This arm joins a lead screw and a guide rod to a printer's rising bed. Datum: machine centre, arm toward -y, underside z = 0.

- Screw at (-90, -155.9): brass nut, flange 22 x 3.5, barrel 10.2, 15 long in all, four holes on a 16 circle. At the bottom a 19 mm coupler rises to z = 30 round the screw.
- Rod, 8 mm, at (90, -155.9): two bearings 15 x 24, end to end. The top stop meets the arm here at z = 50.
- Links 12 thick lie 60 degrees to either side. The upper 6 mm of their ends rests on this arm, with M3 holes at 41/127, 46/116 and 43/84 (across/out along the link's line) and edges through 46/134, 53/115, 48/107, 55/97 and 48/76. Their lower half stops at 35 across.
- Levelling screw, M3, at (0, -106), under a 60 °C heater.

Normal load is 7 N at the nut; 170 N if the top switch fails. Ten a year.

Two bosses, 26 across and 50 high, stand on a 12 mm plate. The height takes both bearings, 48 mm in all, above a 2 mm shoulder, and meets the stop at 50. The bearing seat is bored to 14.95 for a light press.

The nut sits on top of the other boss, in a bore with 0.5 mm of play, so it finds its place on the screw before it is fixed. Below it the boss opens to 21 mm, 31.5 deep, and swallows the coupler.

Each end is cut to half thickness for its link, with nut pockets below.

I print it flat in PETG, for the heater's warmth, so that bending runs along the layers. The bosses run into the plate in wide curves. If the switch fails, 170 N at 90 mm gives about 24 MPa at mid-span, beside the levelling screw and taken as solid. That case is to be tested.

CAD program (FreeCAD, mm):

```python
"""Right arm."""

import math
import FreeCAD as App
import Part
from FreeCAD import Vector

M3_HOLE = 3.4
NUTS = {3: (5.5, 2.4), 4: (7, 3.2), 5: (8, 4.7)}  # ISO 4032: across flats, height
NUT_PLAY, SLIDE_PLAY = 0.3, 0.5
LEAD_IN = 0.5
SWITCH_PILOT = 1.7
BUSH_D = 15
BUSH_L = 24
BUSH_TIGHT = BUSH_D - 0.05
POST_R = 180
COUPLER_D = 19
ARM_T = 12
BOSS_D = 26
BOSS_H = 50
LAP_START, LAP_SCREWS = 35, [(41, 127), (46, 116), (43, 84)]  # across, and out from the centre
NUT_BARREL = 10.2
NUT_CIRCLE = 16
LEVEL_R = 106
LEVEL_NUT = 7.6
KEEPER_R = 9.9  # rod to the screw whose washer keeps the bearings in their boss
UP = Vector(0, 0, 1)


def polar(r, angle):
    return r * math.cos(math.radians(angle)), r * math.sin(math.radians(angle))


def turned(point, angle):
    c, s = polar(1, angle)
    return point[0] * c - point[1] * s, point[0] * s + point[1] * c


def lathe(profile):
    """A body of revolution about z from (r, z) points."""
    points = [Vector(r, 0, z) for r, z in profile]
    return Part.Face(Part.makePolygon(points + points[:1])).revolve(Vector(0, 0, 0), UP, 360)


def nut_pocket(d, depth):
    """Hexagonal pocket for an ISO 4032 or ISO 10511 nut, from z = 0 up."""
    corner = (NUTS[d][0] + NUT_PLAY) / 2 / math.cos(math.radians(30))
    points = [Vector(*polar(corner, 60 * k)) for k in range(6)]
    return Part.Face(Part.makePolygon(points + points[:1])).extrude(UP * depth)


ARM_HOLES = [turned((s * u, v), 180 + s * 60) for s in (-1, 1) for u, v in LAP_SCREWS]
NUT_HOLES = [polar(NUT_CIRCLE / 2, 45 + 90 * k) for k in range(4)]


def bush_seat(d, depth):
    """From the boss's top down: the seat of the two 8 x 15 x 24 bearings, and the rod's way."""
    return lathe([(0, 0), (d / 2 + LEAD_IN, 0), (d / 2, -LEAD_IN), (d / 2, -depth), (4.6, -depth), (4.6, -depth - 6), (0, -depth - 6)])


def bed_arm(nut_side):
    """Between the posts at 240 and 300 degrees; nut_side -1 or 1 gives that boss a lead nut in place of bearings."""
    bosses = {s: polar(POST_R, 270 + 30 * s) for s in (-1, 1)}
    x, y = bosses[1]
    half = [(x - 8, y - 9), (x + 11.5, y), *[turned(p, 240) for p in ((46, 135), (LAP_START + 0.2, 131), (LAP_START + 0.2, 79), (48, 76))]]
    left = [Vector(-u, v, 0) for u, v in half]
    half = [Vector(u, v, 0) for u, v in half]
    plan = Part.Face(Part.Wire([
        Part.Arc(left[0], Vector(0, -126, 0), half[0]).toShape(),
        *Part.makePolygon(half).Edges,
        Part.Arc(half[-1], Vector(0, -94, 0), left[-1]).toShape(),
        *Part.makePolygon(left[::-1]).Edges,
    ]))
    barrel = (NUT_BARREL + SLIDE_PLAY) / 2  # the nut finds its place on the screw before it is fixed
    r, lap = BOSS_D / 2, [(45, 138), (53.4, 115), (49, 107), (55.4, 97), (47.6, 73)]

    # concave blend of radius 24 from the plate up to the boss
    low, high = Vector(r + 20, 0, ARM_T + 0.3), Vector(r - 1, 0, ARM_T + 20)
    chord = high - low
    sagitta = 24 - math.sqrt(24**2 - (chord.Length / 2) ** 2)
    middle = (low + high) * 0.5 + Vector(-chord.z, 0, chord.x) * (sagitta / chord.Length)
    blend = Part.Face(Part.Wire([
        *Part.makePolygon([high, Vector(0, 0, ARM_T + 20), Vector(0, 0, 0), Vector(r + 20, 0, 0), low]).Edges,
        Part.Arc(low, middle, high).toShape(),
    ])).revolve(Vector(0, 0, 0), UP, 360)

    arm = plan.extrude(UP * ARM_T)
    column = plan.extrude(UP * BOSS_H)
    for at in bosses.values():
        arm = arm.fuse(blend.translated(Vector(*at)).common(column))
    for at in bosses.values():
        arm = arm.fuse(Part.makeCylinder(r, BOSS_H, Vector(*at)))
    arm = arm.removeSplitter()

    points = [Vector(u, v, ARM_T / 2) for u, v in lap + [(-u, v) for u, v in lap[::-1]]]
    lap_cut = Part.Face(Part.makePolygon(points + points[:1])).extrude(UP * ARM_T)
    cuts = [lap_cut.rotated(Vector(0, 0, 0), UP, turn) for turn in (120, 240)]
    for hole in ARM_HOLES:
        cuts.append(Part.makeCylinder(M3_HOLE / 2, ARM_T / 2, Vector(*hole)))
        cuts.append(nut_pocket(3, 3).translated(Vector(*hole)))
    cuts.append(Part.makeCylinder(M3_HOLE / 2, ARM_T, Vector(0, -LEVEL_R, 0)))
    cuts.append(nut_pocket(3, LEVEL_NUT).translated(Vector(0, -LEVEL_R, 0)))
    for side, at in bosses.items():
        top = Vector(*at, BOSS_H)
        if side == nut_side:  # Tr8 flanged nut above; the coupler enters from below
            cuts.append(lathe([(0, 0), (barrel + LEAD_IN, 0), (barrel, -LEAD_IN), (barrel, -13), (COUPLER_D / 2 + 1, -18.5), (COUPLER_D / 2 + 1, -BOSS_H), (0, -BOSS_H)]).translated(top))
            for p in NUT_HOLES:
                cuts.append(Part.makeCylinder(1.15, 11, top + Vector(*turned(p, 30 * side - 90), -11)))
        else:
            cuts.append(bush_seat(BUSH_TIGHT, 2 * BUSH_L).translated(top))
            cuts.append(Part.makeCylinder(SWITCH_PILOT / 2, 11, top + Vector(*polar(KEEPER_R, 270 + 30 * side), -11)))
    for tool in cuts:
        arm = arm.cut(tool)
    return arm.removeSplitter()


result = bed_arm(-1)
Part.show(result)
```
